- Top cover of a pool robot; it carries the lifting handle and the switch.
- Datum: floor under the robot's centre; x toward the handle, z up.
- Deck at z = 152. Screws of 3.5 mm come up through it at x = -34 and 50, y = ±51.
- Handle: two feet at x = 94, y = ±45, z = 171, legs rising at 40°, each held by an M4 screw from inside. Pull: 120 N along the legs.
- Switch lever: upright 8 mm stem at x = 46, 30 N by hand. The arm below it turns anticlockwise, seen from above, and must stop at 0° and 90°, on its one lug, which is 4 mm wide, stays within a radius of 12.4 mm and at 0° points 30° from +y toward the handle.
- Charging neck: 20 mm across, at x = y = 0, up to z = 212, with a cap on a 1 mm tether.
- Lamp: 4 mm rod at (20, -19), top at z = 202.5.
- Flooded, and must let its air out. Sun, chlorine. 40,000 a year.

The pull sets the rear end. I cut it off flat and square to the legs, so each foot sits flush and its screw pulls straight. The screws slant, but their holes are upright slots, which the mould can form without a slide.

Four bosses take the screws from the deck, and a web, about 1.8 mm thick under the roof and 1.4 mm at its foot, ties each to the side wall so that the pull goes into the skin. The skin itself is 2.5 mm ASA, injection moulded and parted at the foot.

The lever turns in a bush 10 mm deep inside a 13 mm boss. Two ribs on that boss stop the arm at both ends of its 90°. The neck passes through a hole with 0.4 mm of play a side, the lamp through a collared one.

Air collects under the crown, so two 5 mm holes go there, beside the cap. The tether has its own eye, formed by the mould's one side pin and cored from below to avoid a sink mark.

The part in FreeCAD (millimetres):

```python
"""Dome."""

import math
import FreeCAD as App
import Part
from FreeCAD import Vector

wall = 2.5
deck_z = 152  # dome on shell
pilot_l = 2.8
boss_l = 7.6
dome_boss_tops = {-34: 177.5, 50: 179.5}  # x: how far up the boss is cored
dome_screws = [(x, y) for x in dome_boss_tops for y in (-51, 51)]
dome_rows = [
    (-104, 84, (72, 148), (48, 148), (28, 148), 148),
    (-90, 84, (72, 151), (48, 154), (30, 156), 156),
    (-78, 84, (72, 155), (48, 161), (32, 166), 166),
    (-60, 84, (71, 162), (50, 173), (36, 183), 181),
    (-42, 84, (70, 167), (51, 178), (38, 193), 191),
    (-20, 84, (70, 171), (52, 182), (40, 200), 199),
    (0, 84, (70, 173), (52, 184), (40, 202), 203),
    (28, 84, (70, 173), (52, 184), (40, 201), 203),
    (60, 84, (70, 171), (54, 182), (40, 197), 199),
    (85, 84, (70, 170), (58, 181), (44, 190), 191),
    (105, 84, (70, 163), (58, 173), (44, 178), 179),
    (124, 84, (70, 148), (58, 148), (44, 148), 148),
]
dome_blends = (3, 3, 2)
dome_gap = 0.1
dome_foot = [(-86, 0), (-85, 28), (-80, 44), (-69, 58), (-50, 65), (-15, 68), (40, 68), (89, 65), (106, 56), (112, 28), (113, 0)]
dome_head = [(-54, 0), (-53, 26), (-50, 38), (-43, 48), (-30, 54), (-5, 58), (40, 58), (88, 56), (101, 48), (106, 25), (107, 0)]
dome_head_z = 212
gate_rib_x, dome_web_l, dome_web_t = -81, 20, 2.5
eye_x, eye_z, eye_r, eye_hole_r, eye_w = -40, 198.3, 7, 4.2, 8
eye_foot_z, eye_slope, eye_blend = 191.5, 22, 3
dome_vents, dome_vent_d = [(8, 20), (18, 12)], 5  # in the crown, behind the cap: the air is out within ten seconds
lamp_at, lamp_d, lamp_top = (20, -19), 4, 202.5
lever_x, lever_pad_z, lever_pad_d, lever_bush, lever_stem_d, lever_turn = 46, 201, 30, 10, 8, 90
handle_x, handle_z, handle_rise = 94, 171, 40  # middle of the feet, slope of the legs
handle_y = 45
tower_top = 197
neck_d = 20
neck_top = 212
arm_angle = -30
stop_r, stop_lug_w, stop_rib_t = 12.4, 4, 3


def slope(degrees):
    return math.tan(math.radians(degrees))


def turned(*profile):
    """A body of revolution about z through the points (radius, z)."""
    points = [Vector(r, 0, z) for r, z in profile]
    return Part.Face(Part.makePolygon([*points, points[0]])).revolve(Vector(0, 0, 0), Vector(0, 0, 1), 360)


def post(d, z0, z1, draft=0.75):
    """A round post, d across at z0, that narrows toward z1."""
    return turned((0, z0), (d / 2, z0), (d / 2 - abs(z1 - z0) * slope(draft), z1), (0, z1))


def bore(d, mouth, end, lead=0.4, draft=0.6):
    """A cored hole, d across at its end, with a lead-in at its mouth."""
    way, r = math.copysign(lead, end - mouth), d / 2 + (abs(end - mouth) - lead) * slope(draft)
    return turned((0, mouth), (r + lead, mouth), (r, mouth + way), (d / 2, end), (0, end))


def pilot(d, mouth, end):
    """The hole for a thread-forming screw, d across at its mouth."""
    return bore(d - 2 * abs(end - mouth) * slope(0.55), mouth, end, draft=0.55)


def rectangle(length, width, corner, z):
    """A centred rectangle at height z, with round corners if corner is not 0."""
    x, y = length / 2 - corner, width / 2 - corner
    if not corner:
        return Part.makePolygon([Vector(x, y, z), Vector(-x, y, z), Vector(-x, -y, z), Vector(x, -y, z), Vector(x, y, z)])
    arcs = [
        Part.makeCircle(corner, Vector(cx, cy, z), Vector(0, 0, 1), start, start + 90)
        for cx, cy, start in ((x, y, 0), (-x, y, 90), (-x, -y, 180), (x, -y, 270))
    ]
    edges = []
    for arc, following in zip(arcs, arcs[1:] + arcs[:1]):
        edges += [arc, Part.makeLine(arc.Vertexes[-1].Point, following.Vertexes[0].Point)]
    return Part.Wire(edges)


def block(length, width, corner, z0, z1, draft=1.0):
    """A block with round corners, of these sizes at z0, that narrows toward z1."""
    outlines = []
    for z, less in ((z0, 0), (z1, abs(z1 - z0) * slope(draft))):
        outlines.append(rectangle(length - 2 * less, width - 2 * less, corner - less if corner else 0, z))
    return Part.makeLoft(outlines, True, True)


def eased(knots, values, at):
    """The value at this place on a smooth curve through the given ones that never overshoots them."""
    steps = [b - a for a, b in zip(knots, knots[1:])]
    rates = [(b - a) / h for a, b, h in zip(values, values[1:], steps)]
    slopes = [rates[0], *(2 * p * q / (p + q) if p * q > 0 else 0 for p, q in zip(rates, rates[1:])), rates[-1]]
    k = min(max(sum(knot <= at for knot in knots) - 1, 0), len(steps) - 1)
    t, h = (at - knots[k]) / steps[k], steps[k]
    return (1 + 2 * t) * (1 - t) ** 2 * values[k] + t * (1 - t) ** 2 * h * slopes[k] + t * t * (3 - 2 * t) * values[k + 1] + t * t * (t - 1) * h * slopes[k + 1]


def ribs(rows, base, count):
    """Half sections at even steps along the lines of a skin."""
    lines = [[(r[0], r[1], base) for r in rows], *([(r[0], *r[k]) for r in rows] for k in range(2, len(rows[0]) - 1)), [(r[0], 0, r[-1]) for r in rows]]
    lines = [[Vector(*p) for p in line] for line in lines]
    run = [0]
    for k in range(1, len(rows)):
        run.append(run[-1] + sum((line[k] - line[k - 1]).Length for line in lines) / len(lines))
    return [[Vector(*(eased(run, [p[a] for p in line], run[-1] * i / (count - 1)) for a in range(3))) for line in lines] for i in range(count)]


def inner_ribs(net, depth, base):
    """The same sections, moved inward square to the skin; their ends reach below the base."""
    inner = []
    for i, rib in enumerate(net):
        before, after, row = net[max(i - 1, 0)], net[min(i + 1, len(net) - 1)], []
        for k, p in enumerate(rib):
            along = after[k] - before[k]
            if k == 0:
                inward = Vector(along.y, -along.x, 0).normalize()
            elif k == len(rib) - 1:
                inward = Vector(along.z, 0, -along.x).normalize()
            else:
                a, b = (along.cross(leg).normalize() for leg in (p - rib[k - 1], rib[k + 1] - p))
                inward = (a + b) * (1 / max(1 + a.dot(b), 0.12))
            q = p + inward * depth
            row.append(Vector(q.x, q.y, base - depth) if k == 0 or i in (0, len(net) - 1) else q)
        inner.append(row)
    return inner


def bezier(*poles):
    curve = Part.BezierCurve()
    curve.setPoles(list(poles))
    return curve.toShape()


def rib_wire(rib, blends):
    """One section from sill to sill: straight flanks, a blend on each line and a crowned middle."""
    points = [*rib[:-1], *(Vector(p.x, -p.y, p.z) for p in rib[-2::-1])]
    edges, start = [], points[0]
    for k, blend in enumerate((*blends, *blends[::-1]), 1):
        p = points[k]
        a, b = (p + (q - p) * (0.42 * math.tanh(blend / (0.42 * (q - p).Length))) for q in (points[k - 1], points[k + 1]))
        middle = (start + a) * 0.5
        edges += [bezier(start, rib[-1] * 2 - middle if k == len(blends) + 1 else middle, a), bezier(a, p, b)]
        start = b
    return Part.Wire([*edges, bezier(start, (start + points[-1]) * 0.5, points[-1])])


def hull(rows, base, blends, depth, count):
    """A solid lofted through rows, flat below; with depth, the room inside a wall of that thickness."""
    net = ribs(rows, base, count)
    sections = [rib_wire(rib, blends) for rib in (inner_ribs(net, depth, base) if depth else net)]
    roof = Part.makeLoft(sections, False, False, False, 8)
    rim = [e for e in roof.Edges if all(abs(p.z - base + depth) < 1e-3 for p in e.discretize(5))]
    rim.sort(key=lambda e: math.atan2(e.CenterOfMass.y, e.CenterOfMass.x))  # in order around the foot
    skin = Part.makeCompound([*roof.Faces, Part.Face(Part.Wire(rim))])
    skin.sewShape()
    return Part.Solid(skin)


def moved_in(ring, inset):
    """The points of a clockwise outline, each moved in by inset."""
    moved = []
    for k, p in enumerate(ring):
        a, b = (leg.cross(Vector(0, 0, 1)).normalize() for leg in (p - ring[k - 1], ring[(k + 1) % len(ring)] - p))
        moved.append(p + (a + b) * (inset / (1 + a.dot(b))))
    return moved


def plan(half, corners, inset, z):
    """A plan outline, symmetric about y = 0: splines through the points of one half, broken at its corners, and moved in by inset."""
    ring = [Vector(x, y, z) for x, y in half] + [Vector(x, -y, z) for x, y in half[-2:0:-1]]
    moved = moved_in(ring, inset)
    breaks = [*corners, *(len(ring) - k for k in corners[::-1])]
    edges = []
    for a, b in zip(breaks, [*breaks[1:], breaks[0] + len(ring)]):
        curve = Part.BSplineCurve()
        curve.interpolate((moved * 2)[a : b + 1])
        edges.append(curve.toShape())
    return Part.Wire(edges)


def handle_plane():
    """Origin between the handle's feet; x across the robot, y up the legs."""
    rise = math.radians(handle_rise)
    turn = App.Rotation(Vector(0, -1, 0), Vector(math.cos(rise), 0, math.sin(rise)), Vector(-math.sin(rise), 0, math.cos(rise)))
    return App.Placement(Vector(handle_x, 0, handle_z), turn)


def roof_loft(depth):
    return hull(dome_rows, dome_rows[0][-1], dome_blends, depth, 25)


def dome_body(depth=0):
    foot = plan(dome_foot, (7,), depth * 1.1, deck_z + dome_gap - 0.2 * depth)
    head = plan(dome_head, (7,), depth * 1.1, dome_head_z)
    body = roof_loft(depth).common(Part.makeLoft([foot, head], True, True))
    stern = Part.makeBox(200, 60, 200, Vector(-100, -depth, -100))
    return body.cut(stern.transformed(handle_plane().toMatrix()))  # flat stern, the handle's seat


def handle_screw_slots():
    """Upright slots that pass the handle's slanted screws."""
    rise = math.radians(handle_rise)
    slot = block(4.4 * math.sin(rise) + wall * math.cos(rise), 4.4, 1.5, handle_z - 9, handle_z + 9, -1)
    return [slot.translated(Vector(handle_x - wall / 2 * math.cos(rise), y, 0)) for y in (-handle_y, handle_y)]


def make_dome():
    bush_z = lever_pad_z - lever_bush
    lever_at = Vector(lever_x, 0, 0)
    lamp_pos = Vector(*lamp_at, 0)
    mid_wall = dome_body(wall / 2)

    # cord eye
    arc = Part.Arc(
        Vector(eye_x - eye_r, -eye_w, eye_z),
        Vector(eye_x, -eye_w, eye_z + eye_r),
        Vector(eye_x + eye_r, -eye_w, eye_z),
    ).toShape()
    sides = Part.makePolygon([
        Vector(eye_x + eye_r, -eye_w, eye_z),
        Vector(eye_x + eye_r + 0.6, -eye_w, eye_z - 13),
        Vector(eye_x - eye_r - 0.6, -eye_w, eye_z - 13),
        Vector(eye_x - eye_r, -eye_w, eye_z),
    ])
    eye = Part.Face(Part.Wire([arc, *sides.Edges])).extrude(Vector(0, 2 * eye_w, 0))
    eye = eye.common(block(30, eye_w + 0.6, 0, eye_z - 14, eye_z + 8, 2).translated(Vector(eye_x, 0, 0)))
    # blend at its foot
    eye_foot = block(2 * eye_r + 4 * eye_blend, eye_w + 3 * eye_blend, 6.5, -1.5, 1.5, 55)
    eye_foot = eye_foot.transformed(App.Placement(Vector(eye_x, 0, eye_foot_z), App.Rotation(Vector(0, 1, 0), -eye_slope)).toMatrix())

    lamp_post = post(lamp_d + 5, lamp_top - 4, lamp_top + 0.4, 10).translated(lamp_pos)
    lever_pad = turned(
        (0, lever_pad_z - wall),
        (lever_pad_d / 2 - 1, lever_pad_z - wall),
        (lever_pad_d / 2 - 0.9, lever_pad_z - wall + 0.6),
        (lever_pad_d / 2 - 1.5, lever_pad_z + 0.8),
        (0, lever_pad_z + 0.8),
    )
    # the pad stands out of the roof toward the stern; its seam lies on the buried side
    outer_pad = lever_pad.rotated(Vector(0, 0, 0), Vector(0, 0, 1), 180).translated(lever_at)

    dome = dome_body().fuse(eye).fuse(eye_foot).fuse(lamp_post).fuse(outer_pad)
    dome = dome.cut(dome_body(wall))

    # cored under the eye
    dome = dome.cut(block(2 * eye_r - 4, eye_w - 3.6, 1, eye_z - 14, eye_z - eye_hole_r - 1.8).translated(Vector(eye_x - 1, 0, 0)))
    dome = dome.cut(Part.makeCylinder(eye_hole_r, eye_w + 2 * eye_blend, Vector(eye_x, -eye_w / 2 - eye_blend, eye_z), Vector(0, 1, 0)))

    # lever pad inside the dome, and its bush
    dome = dome.fuse(lever_pad.translated(lever_at).common(mid_wall))
    dome = dome.fuse(post(lever_stem_d + 5, lever_pad_z - 1, bush_z).translated(lever_at))
    dome = dome.cut(post(lever_pad_d - 5, lever_pad_z + 5, lever_pad_z, 10).translated(lever_at))
    dome = dome.cut(bore(lever_stem_d + 0.25 - 2 * lever_bush * slope(0.6), lever_pad_z, bush_z).translated(lever_at))
    for turn, side in ((0, 1), (lever_turn, -1)):  # ribs on the bush, the magnet arm's stops
        stop = block(stop_rib_t, stop_r - 4, 0, bush_z + 0.3, lever_pad_z - 0.5, -0.6)
        stop = stop.translated(Vector(side * (stop_lug_w + stop_rib_t) / 2, (stop_r + 4) / 2, 0))
        dome = dome.fuse(stop.rotated(Vector(0, 0, 0), Vector(0, 0, 1), arm_angle + turn).translated(lever_at))

    dome = dome.cut(bore(neck_d + 0.8, tower_top, neck_top))
    dome = dome.cut(bore(lamp_d + 0.5, lamp_top + 2, lamp_top - 6).translated(lamp_pos))
    for x, y in dome_vents:
        dome = dome.cut(bore(dome_vent_d, neck_top, tower_top).translated(Vector(x, y, 0)))

    # screw bosses
    boss_room = roof_loft(wall / 2)
    for x, y in dome_screws:
        boss = post(boss_l + 0.2, dome_head_z, deck_z, 0.55).translated(Vector(x, y, 0)).common(boss_room)
        dome = dome.fuse(boss.cut(pilot(pilot_l, deck_z, dome_boss_tops[x]).translated(Vector(x, y, 0))))

    # rib that takes the gate
    dome = dome.fuse(block(7, 3, 0, deck_z + 18, deck_z, 0.6).translated(Vector(gate_rib_x, 0, 0)).common(mid_wall))

    # a web ties each boss to the side wall
    for x, y in dome_screws:
        web = block(dome_web_t, dome_web_l, 0, dome_head_z, deck_z + 1, 0.55)
        web = web.translated(Vector(x, y + math.copysign(dome_web_l / 2 + 2, y), 0))
        dome = dome.fuse(web.common(mid_wall))

    return dome.cut(handle_screw_slots())


result = make_dome()
Part.show(result)
```
